Under the liquid basin of a misting robot lies a circuit board, 120 x 80 mm, that must stay dry when the basin sweats or drips. Four spacers with M3 threads stand on the board on a 110 x 70 mm pattern and end 50 mm above its top face, and leads leave over all its edges, their tops up to 38 mm above that face. Measured from the board's middle, a pipe bounds the room at 70 mm to the right, an upright air duct of 63 mm diameter has its axis 76 mm to the right and 85 mm to the rear, and the basin's underside lies 92 mm above the board; the air is humid with dilute disinfectant, and 1,000 robots a year need one each.

A shallow tray turned upside down does the job, and vacuum forming makes it from 1.5 mm ABS sheet over one raised tool. ABS does not corrode in the damp air.

Inside, the rim measures 134 x 100 mm, so drops fall 7 mm beyond the board's ends and 10 mm beyond its long sides. Outside, it is 137 x 103 mm and stays 1.5 mm clear of the pipe and, at its rounded corner, 6 mm clear of the air duct.

The roof lies on the spacers at 50 mm. The skirt is 10 mm deep and ends 40 mm above the board, so the leads pass at least 2 mm below it and nothing has to be threaded through the cover.

The sides lean 8° and the corners are rounded, to release from the tool and keep the sheet from thinning. Four 3.4 mm holes take the M3 screws, whose heads cover them.

The part in CadQuery (millimetres):

```python
"""Drip cover."""

import math
import cadquery as cq


def grid(dx, dy, x=0, y=0):
    return [(x + i * dx / 2, y + j * dy / 2) for i in (-1, 1) for j in (-1, 1)]


CLEAR = {3: 3.4, 3.5: 3.9, 4: 4.5, 5: 5.5, 6: 6.6, 8: 9}  # clearance holes
MIST_BOARD_SCREWS = (110, 70)
DRIP_COVER, DRIP_COVER_T, DRIP_COVER_DRAFT = (134, 100, 10), 1.5, 8


def drip_form(skin=0, more=0):
    """What the drip cover encloses, with a skin of that thickness and so much more depth. z = 0 is the underside of its roof."""
    (long, wide, deep), grow = DRIP_COVER, skin + more * math.tan(math.radians(DRIP_COVER_DRAFT))
    outline = cq.Sketch().rect(long + 2 * grow, wide + 2 * grow).vertices().fillet(12 + grow).reset()
    return (
        cq.Workplane("XY", origin=(0, 0, -deep - more))
        .placeSketch(outline)
        .extrude(deep + more + skin, taper=DRIP_COVER_DRAFT)
        .faces(">Z")
        .edges()
        .fillet(3 + skin)
    )


cover = (
    drip_form(DRIP_COVER_T)
    .cut(drip_form())
    .faces(">Z")
    .workplane(origin=(0, 0, 0))
    .pushPoints(grid(*MIST_BOARD_SCREWS))
    .hole(CLEAR[3])
)

result = cover
```
